Design the tube that forms one side of an arm section and hides its balance spring.

Datum: the elbow pivot, x along the tube.
- Pivots at x = 0 and 245, each with two bushes that need a 6 mm hole in either side. Their flanges leave 13 mm between them for the tube.
- Inside run a spring up to 10.6 mm in diameter and a sliding shoe, 10.5 mm square.
- A flat link, 1.5 mm thick, enters from the side that faces the partner tube and works anywhere from the pivot to x = 70.
- The spring's fixed end is held by a 4 mm spring pin across the tube at x = 238, with up to 165 N.

The arm is handled daily, indoors, and the tube is in view. 40,000 a year, two per product.

A 13 mm square tube with 1 mm walls fills the space between the bushes and leaves 11 mm inside for spring and shoe. I make it from DC01 strip: all openings are punched flat, then the strip is rolled, seam welded and electrocoated.

The link's slot is 3 mm wide and runs from the open elbow end to x = 76. The opposite face has a short slot and a small hole.

At each end the top and bottom walls stop 2 mm past the pivot. Only the sides run on, as rounded ears 9 mm wide, which leave 3.5 mm of steel beyond each bush hole.

The spring pin's holes are punched at 4.05 mm, because the coat closes them to 4. The spring's 165 N bears on two 1 mm walls with 165 / (2 x 4 x 1) = 21 MPa.

CAD program (CadQuery, mm):

```python
"""Spring tube."""

import cadquery as cq

ARM = 245
TUBE = 13
TUBE_WALL = 1
TUBE_R = 1.5
EAR_W, EAR_ROOT = 9, 2  # a tube's sides run on past its pivots as ears
BUSH_HOLE = 6
SLOT_W = 3
SPRING_SLOT = 76
OUTER_SLOT, OUTER_HOLE = (13, 47), (57, 2.5)  # on the spring tube's outer face, from the elbow: from, to; place, diameter
ANCHOR_X = ARM - 7
ANCHOR_D = 4
ANCHOR_HOLE = ANCHOR_D + 0.05  # the coat closes it to the 4 H12 that an ISO 8752 spring pin takes


def make_tube(link_side, slot):
    """An arm tube along x, from its elbow pivot, with the pull link's slot."""
    middle = cq.Workplane("XY", origin=(ARM / 2, 0, 0))
    bore = (
        middle.box(ARM + TUBE, TUBE - 2 * TUBE_WALL, TUBE - 2 * TUBE_WALL)
        .edges("|X").fillet(TUBE_R - TUBE_WALL)
    )
    ears = middle.box(ARM + TUBE, 2 * TUBE, EAR_W).edges("|Y").fillet(EAR_W / 2 - 0.5)
    outline = middle.box(ARM + 2 * EAR_ROOT, 2 * TUBE, 2 * TUBE).union(ears)
    pivots = (
        cq.Workplane("XZ")
        .pushPoints([(0, 0), (ARM, 0)])
        .circle(BUSH_HOLE / 2)
        .extrude(TUBE, both=True)
    )
    link_slot = cq.Workplane("XY").slot2D(2 * slot, SLOT_W).extrude(link_side * TUBE)
    return (
        middle.box(ARM + TUBE, TUBE, TUBE)
        .edges("|X").fillet(TUBE_R)
        .cut(bore)
        .intersect(outline)
        .cut(pivots)
        .cut(link_slot)
    )


outer_slot = (
    cq.Workplane("XY")
    .center(sum(OUTER_SLOT) / 2, 0)
    .slot2D(OUTER_SLOT[1] - OUTER_SLOT[0], SLOT_W)
    .extrude(TUBE)
)
outer_hole = cq.Workplane("XY").center(OUTER_HOLE[0], 0).circle(OUTER_HOLE[1] / 2).extrude(TUBE)
anchor_hole = cq.Workplane("XY").center(ANCHOR_X, 0).circle(ANCHOR_HOLE / 2).extrude(TUBE, both=True)

result = make_tube(-1, SPRING_SLOT).cut(outer_slot).cut(outer_hole).cut(anchor_hole)
```
